Hardened steel trunnions of 54.96 mm, which carry the gearbox and the nut of a gear shaper's positioning screw, rock by up to 12.5 degrees and need bearings in split housings with a 75 mm bore, 52 mm wide. The trunnion's shoulder stands 1.25 mm clear of the housing's inner face and must have 0.25 mm of end play, set by a 2.8 mm shim on the outer face, where the housing has six M8 threads on a 100 mm circle; oil leaves the trunnion by a hole at the middle of the housing. Each bearing carries 5.5 kN in the cut and 37 kN when the servo runs the arm on to its stops, and 80 are needed a year.

Slow rocking under load with fed oil suits a plain bronze bush on a hardened pin. I turn it from CuSn12 tube, seat and bore in one chucking so that they run true.

The bore is 55 mm, which gives 0.04 mm of play while the bush is loose. The housing's nip of 0.015 mm closes the bore by about 0.01 mm, so about 0.03 mm is left in place, still enough for slow rocking in oil. Counting only the 52 mm inside the housing, less the 6 mm oil groove, the worst pressure is 37,000/(55 x 46) = 15 MPa. The groove is 1.5 mm deep and lies over the trunnion's oil hole, so oil spreads all round.

The outside is 75.015 mm, and the split housing nips it. The inner end stands 1 mm proud and meets the trunnion's shoulder in place of the housing.

A 120 mm flange lies on the shim and takes six M8 screws, with their heads sunk. Two further holes, for M6 jacking screws, press the bush out again.

The model, in build123d:

```python
"""Trunnion bush. The split housing nips it in its seat; z = 0 is the housing's outer face, and z points outward."""

import math
from build123d import *

SEAT = 0.015
LEAD_IN = 1
EDGE_BREAK = 0.5
RELIEF = (2.5, 0.3, 0.6, 15)
BLOCK_W = 52
TRUNNION_D = 55
BUSH_D, BUSH_FLANGE, BUSH_T, BUSH_PCD, BUSH_PROUD, SHIM_T = 75, 120, 18, 100, 1, 2.8
BUSH_SCREW_ANGLE = 30
CLEAR = {3: 3.4, 4: 4.5, 5: 5.5, 6: 6.6, 8: 9, 10: 11, 12: 13.5, 16: 17.5}
SINK = {3: 6, 4: 8, 5: 10, 6: 11, 8: 14, 10: 18, 12: 20}
CUT = Mode.SUBTRACT
ABOVE, BELOW = (Align.CENTER, Align.CENTER, Align.MIN), (Align.CENTER, Align.CENTER, Align.MAX)


def polar(radius, angle):
    return radius * math.cos(math.radians(angle)), radius * math.sin(math.radians(angle))


def about(middle, width):
    return middle - width / 2, middle + width / 2


def size(span):
    return abs(span[1] - span[0])


def bolt_circle(pcd, count, z=0, start=0):
    return [Pos(*polar(pcd / 2, start + 360 * k / count), z) for k in range(count)]


BUSH_SCREWS, BUSH_JACKS = bolt_circle(BUSH_PCD, 6, BUSH_T - 9, BUSH_SCREW_ANGLE), bolt_circle(BUSH_PCD, 2, BUSH_T, 120)


def across(axis, span):
    """The sketch plane of a feature that runs along the axis over the span."""
    low, high = sorted(span)
    return {"x": Plane.YZ.offset(low), "y": Plane.XZ.offset(-high), "z": Plane.XY.offset(low)}[axis]


def barrel(axis, span, diameter, centre=(0, 0), mode=Mode.ADD):
    with BuildSketch(across(axis, span)) as outline:
        with Locations(centre):
            Circle(diameter / 2)
    extrude(outline.sketch, amount=size(span), mode=mode)


def turned(points, mode=Mode.ADD, rounded=(), radius=0):
    """A profile of (radius, z), revolved about z; some of its corners may be rounded."""
    with BuildSketch(Plane.XZ) as section:
        Polygon(*points, align=None)
        if rounded:
            fillet([section.vertices().sort_by_distance(corner)[0] for corner in rounded], radius)
    revolve(section.sketch, Axis.Z, mode=mode)


def shouldered(steps, edge=LEAD_IN, ground=()):
    """A turned piece with every outer corner chamfered; the steps that are ground end in a relief at their shoulder."""
    points, roots, (width, depth, radius, ramp) = [], [], RELIEF
    for k, (diameter, *span) in enumerate(steps):
        r = diameter / 2
        for z, inward in zip(span, (1, -1)):
            beside = steps[k - inward][0] if 0 <= k - inward < len(steps) else 0
            cut = EDGE_BREAK if beside else edge
            if beside < diameter - 2 * cut:
                corner = [(r - cut, z), (r, z + inward * cut)]
            elif k in ground and beside > diameter + 2 * radius:
                floor = width - depth / math.tan(math.radians(ramp))
                corner = [(r - depth, z), (r - depth, z + inward * floor), (r, z + inward * width)]
                roots.append(corner[0])
            else:
                corner = [(r, z)]
            points += corner[::inward]
    turned([(0, steps[0][1]), *points, (0, steps[-1][2])], rounded=roots, radius=radius)


def drill(places, diameter, depth, align=BELOW):
    with Locations(*places):
        Cylinder(diameter / 2, depth, align=align, mode=CUT)


def clear(places, thread, depth, sink=0):
    """Clearance holes under the heads, and counterbores over them."""
    drill(places, CLEAR[thread], depth)
    if sink:
        drill(places, SINK[thread], sink, ABOVE)


with BuildPart() as bush:
    shouldered([(BUSH_D + SEAT, -BLOCK_W - BUSH_PROUD, SHIM_T), (BUSH_FLANGE, SHIM_T, BUSH_T)], 1.5)
    barrel("z", (-BLOCK_W - BUSH_PROUD, BUSH_T), TRUNNION_D, mode=CUT)
    barrel("z", about(-BLOCK_W / 2, 6), TRUNNION_D + 3, mode=CUT)  # oil groove
    clear(BUSH_SCREWS, 8, BUSH_T - 9, BUSH_T)
    drill(BUSH_JACKS, 6, BUSH_T)

result = bush.part
```
